Background: a mono audio plug needs a live end that latches in the jack, carries the signal back through the grounded sleeve and holds the plug's stack of parts together.

Datum: the flat face against the front insulator, x = 0; the point lies toward +x.

- Jack: point at x 8.4; greatest diameter 6.1 mm; a waist of 3.8 mm around x 2 to 3.2 for the contact spring.
- Front insulator: flange 5.9 mm across; bore 3.05 mm at its tightest, reaching x −9.5.
- Sleeve: 4.7 mm bore, x −1.5 to −34.6, at ground; keep 0.5 mm away.
- Rear insulator: 3.05 mm bore, to x −35.9.
- Solder lug: 3.1 mm hole, to x −36.2. It is the last part, must be held on permanently, and will be soldered.
- A stiff jack pulls on the point with 50 N.
- 200,000 a year.

Point and rod are one piece, so the signal crosses no joint before the lug. C260 brass is ductile enough to be cold headed from wire and then spun over. The front is headed as a plain cylinder, 6.1 mm across and 8.4 mm long. That is as much brass as 35 mm of 3 mm wire, over eleven diameters, and two blows of a header upset only about four and a half; so the wire is 4.2 mm, of which the front takes 17.7 mm or 4.2 diameters, and the rod is extruded down from it. The neck and cone are then turned and the hollow end annealed, all before plating and assembly. Nickel plating resists the wear of the jack's spring.

The front has a short flange, a 3.8 mm neck and a 6.1 mm bulb running into a cone. Radii of 0.3 to 2 mm let the spring ride up and drop in smoothly, and suit the turning tool.

The rod is 3 mm across, which fits the insulators and leaves 0.85 mm to the sleeve. Its end is hollow, 2.3 mm inside, like a semi-tubular rivet. It is drawn as set: the thin wall is rolled out to 4.2 mm over the lug, 0.3 mm high. The hollow section has 2.9 mm², so a 50 N pull gives 17 MPa. The rolled lip is the weakest: it takes the pull about 0.33 mm out from the rod, which bends its 0.3 mm with some 115 MPa. Rolling leaves the brass at least quarter hard, with a yield of about 275 MPa, so the lip holds even without the solder.

CAD program (CadQuery, mm):

```python
"""Tip."""

import cadquery as cq

FRONT_L = 31.6
REAR_L = 20.9
FLOOR_T = 6
PLUG_L = 30.5
SLEEVE_L = 20.6
COLLAR_L = 2
FLANGE_T = 1.5
TIP_D, NECK_D, POINT_D, TIP_L = 6.1, 3.8, 0.9, PLUG_L - SLEEVE_L - FLANGE_T
TIP_CORNERS = ((0.8, TIP_D, 0.3), (1.95, NECK_D, 2), (3.2, NECK_D, 0.8), (4.35, TIP_D, 2), (5.7, TIP_D, 0.8), (TIP_L, POINT_D, 0.5))  # x, diameter, radius
RIM_T = 1
LIP_L = 1
KNURL_L = 2.5
ROD_D, RIVET_D, RIVET_H, HOLLOW_D, HOLLOW_L = 3, 4.2, 0.3, 2.3, 1.2
DISC_T = 1.3
LUG_T = 0.3
COLLAR_X = FRONT_L + REAR_L
SLEEVE_END = COLLAR_X + COLLAR_L + SLEEVE_L
SHANK_L = FLOOR_T + RIM_T + KNURL_L
SHANK_X = COLLAR_X - SHANK_L
TIP_LUG_X = SHANK_X - LIP_L - DISC_T
ROD_L = SLEEVE_END + FLANGE_T - TIP_LUG_X + LUG_T


def tip_outline():
    """Flange, neck, bulb and cone."""
    return [(0, TIP_D / 2), *[(x, d / 2) for x, d, _ in TIP_CORNERS], (TIP_L, 0)]


# Rod; its hollow end is rolled over the tip lug
lip_x, floor_x = -ROD_L - RIVET_H, HOLLOW_L - ROD_L
lip_corners = [(lip_x, RIVET_D / 2), (lip_x, HOLLOW_D / 2), (floor_x, HOLLOW_D / 2)]
rod_outline = [(floor_x, 0), *reversed(lip_corners), (-ROD_L, RIVET_D / 2), (-ROD_L, ROD_D / 2), (0, ROD_D / 2)]

profile = cq.Sketch().polygon([*tip_outline(), *rod_outline, (0, TIP_D / 2)])
rounds = [((x, d / 2), r) for x, d, r in TIP_CORNERS] + [(p, 2 / 3 * RIVET_H) for p in lip_corners]
for (x, y), r in rounds:
    profile = profile.reset().vertices(cq.selectors.NearestToPointSelector((x, y, 0))).fillet(r)

tip = cq.Workplane("XY").placeSketch(profile.reset()).revolve(360, (0, 0, 0), (1, 0, 0))

result = tip
```
